Heat from a Wi-Fi processor, 0.7 W with its supply, has to leave a small board in still air, in rooms up to 30 °C. The processor's board lies parallel to a larger one with copper planes, and the facing surfaces are 1.5 mm apart, set by a connector that must stay fully home. This part carries the heat across with a rise of no more than 10 K. It lies under the processor, in a clear field of about 10 x 9 mm, and touches live copper on both sides. It is laid on the lower board before the upper one is pressed down. 200,000 a year.

The gap is fixed and both faces are live, so the filler must be soft, insulating and conduct heat: ceramic-filled silicone of 3 W/m K, die-cut from sheet. Its own tack holds it on the lower board until the upper one comes down.

A free thickness of 1.75 mm is squeezed by 0.25 mm, or 14%. That keeps both faces in contact without a hard push against the connector.

The pad is 8.4 x 8 mm, which leaves at least 0.5 mm a side in the field for it to spread. Its resistance is 0.0015 / (3 x 0.0084 x 0.008) = 7.4 K/W, so 0.7 W raises it by about 5 K, half of what is allowed.

The model, in OpenSCAD:

```openscad
// Thermal pad.

$fn = 96;

thermal_pad = [8.4, 8, 1.75];
corner_radius = 0.6;

module pad(width, length, thickness) {
    linear_extrude(height = thickness)
        offset(r = corner_radius)
            square([width - 2 * corner_radius, length - 2 * corner_radius], center = true);
}

pad(thermal_pad[0], thermal_pad[1], thermal_pad[2]);
```
